- Turns a heat regulator on the front panel of a kitchen grill, and shows its setting.
- Datum: the panel's face and the spindle's axis.
- Drive: a brass hexagon hub on the spindle, 12 across flats, from 1 to 19 mm off the panel, with an M4 thread in its end.
- Two screw heads, 7.6 across, stand 1.7 mm off the panel, 14 mm each side of the axis.
- Lamps begin 53 mm from the axis. Keep within 40 mm of the panel.
- Dial: off at 0 degrees, rising heat from 65 to 270, full on at 315. Seen from the front, the spindle turns anticlockwise from off, and the dial is read at the top.
- Wet, greasy fingers; hot air from above; daily wiping.
- 3,000 a year.

At 3,000 a year an injection mould pays, and glass-filled nylon 6 stands the warmth and the fat. The grip is 50 mm across and 24 high. Round it a 70 mm skirt carries the dial: notches at 0 and 315 degrees and a groove from 65 to 270. All are sunk in the surface, so wiping cannot rub them off. The top has one more notch.

The knob is cored from behind to an almost even 2.2 mm wall, so it cools without deep sinks. A 17 mm boss in the middle has a hexagon socket, 12.3 across and 8 deep, for the hub. The boss starts 10 mm in from the skirt's back edge, well clear of the two screw heads. An M4 screw in a 12 mm well at the front clamps the knob to the hub through a 2.2 mm floor. A plain hexagon fits the hub in six positions, 60 degrees apart, and five of them show a false setting, even off while the grill heats. So the socket's corner at the right when off is filled to a flat 6.15 mm from the axis. The hub's designer is asked to mill the matching corner to 6 mm from the axis, along the hub's whole length; seen from the front, it lies a quarter turn clockwise from the hub's set screw. The knob then goes on one way only: in the other five positions a full corner of the hub, 6.93 mm out, meets the flat. The walls taper slightly so that the part leaves the mould. For the same reason the notches at 0 and 315 degrees have ends parallel to the axis: cut square to the sloping skirt, their inner ends would undercut by 0.15 mm and catch.

CAD program (FreeCAD, mm):

```python
"""Knob. Z runs to the front from the skirt's back edge, 1 mm off the panel's face; 0 degrees is at +Y, the top when off."""

import FreeCAD as App
import Part
from FreeCAD import Vector
from math import atan2, cos, degrees, radians, sin, tan

clear_m4 = 4.5
skirt_d = 70
skirt_rim = 2.5
skirt_h = 8
grip_d = 50
knob_h = 24
knob_wall = 2.2
full_on, scale_arc, scale_r, grip_mark = 315, (65, 270), 31.5, 165  # the dial: off at 0, a rising share of on-time along the arc, then full on
adapter_af = 12
adapter_l = 18
knob_well_d, knob_seat, knob_boss_d, knob_boss_z = 12, adapter_l + knob_wall, 17, 10

skirt, grip, top, w = skirt_d / 2, grip_d / 2, grip_d / 2 - 1, knob_wall
seat, well, boss = knob_seat, knob_well_d / 2, knob_boss_d / 2
slope = atan2(skirt_h - skirt_rim, skirt - 0.2 - grip)
origin, z_axis = Vector(0, 0, 0), Vector(0, 0, 1)

points = [
    (skirt - w, 0), (skirt, 0), (skirt - 0.2, skirt_rim), (grip, skirt_h), (top, knob_h), (well + 0.2, knob_h), (well, seat), (0, seat),
    (0, knob_boss_z), (boss, knob_boss_z), (boss + 0.2, knob_h - w), (top - w, knob_h - w),
    (grip - w, skirt_h - 1.3), (skirt - w - 0.1, 1.2),
]
section = Part.Face(Part.makePolygon([Vector(x, 0, z) for x, z in points + points[:1]]))
knob = section.revolve(origin, z_axis, 360)


def circles(shape, test):
    """The full-circle edges whose vertex passes the test."""
    return [e for e in shape.Edges if len(e.Vertexes) == 1 and test(e.Vertexes[0])]


knob = knob.makeFillet(2.5, circles(knob, lambda v: abs(v.X - top) < 0.01))
knob = knob.makeFillet(
    0.8,
    circles(knob, lambda v: v.X > 1 and min(abs(v.Z - z) for z in (skirt_h, seat, knob_h - w)) < 0.005),
)


def socket_corners(z):
    """Corners of the adapter's socket at height z, with 0.6 degrees of draft."""
    apothem = (adapter_af + 0.3) / 2 - (z - knob_boss_z) * tan(radians(0.6))
    corners = []
    for angle in (15, 60, 120, 180, 240, 300, 345):
        r = apothem / cos(radians(15 if angle in (15, 345) else 30))
        corners.append(Vector(r * cos(radians(angle)), r * sin(radians(angle)), z))
    return corners


# The socket's corner at +X is filled to a flat, and the hub's must be milled to match, so that the knob goes on one way only
lower, upper = socket_corners(knob_boss_z), socket_corners(adapter_l)
outlines = [lower, upper]
for i in range(len(lower)):
    outlines.append([lower[i - 1], lower[i], upper[i], upper[i - 1]])
adapter = Part.Solid(Part.Shell([Part.Face(Part.makePolygon(o + o[:1])) for o in outlines]))
screw = Part.makeCylinder(clear_m4 / 2, seat)
knob = knob.cut(adapter).cut(screw)

for angle in (0, full_on):
    mark = Part.makeBox(1.2, 7, 0.6, Vector(-0.6, -3.5, -0.3)).rotated(origin, Vector(1, 0, 0), -degrees(slope))
    length = 6 * cos(slope)
    mark = mark.common(Part.makeBox(2, length, 6, Vector(-1, -length / 2, -3)))  # ends parallel to the axis, so that they leave the mould
    mark = mark.translated(Vector(0, (skirt - 0.2 + grip) / 2, (skirt_rim + skirt_h) / 2))
    knob = knob.cut(mark.rotated(origin, z_axis, -angle))

pointer = Part.makeBox(1.2, 3, 0.6, Vector(-0.6, top - 4.5 - 1.5, knob_h - 0.3))
pointer = pointer.rotated(origin, z_axis, -grip_mark)

scale_base = Vector(0, 0, skirt_h - (scale_r - grip) * tan(slope) - 0.6)
scale = Part.makeCylinder(scale_r + 0.6, 1.2, scale_base, z_axis, scale_arc[1] - scale_arc[0])
scale = scale.cut(Part.makeCylinder(scale_r - 0.6, 1.2, scale_base))
scale = scale.rotated(origin, z_axis, 90 - scale_arc[1])

result = knob.cut(pointer).cut(scale)
Part.show(result)
```
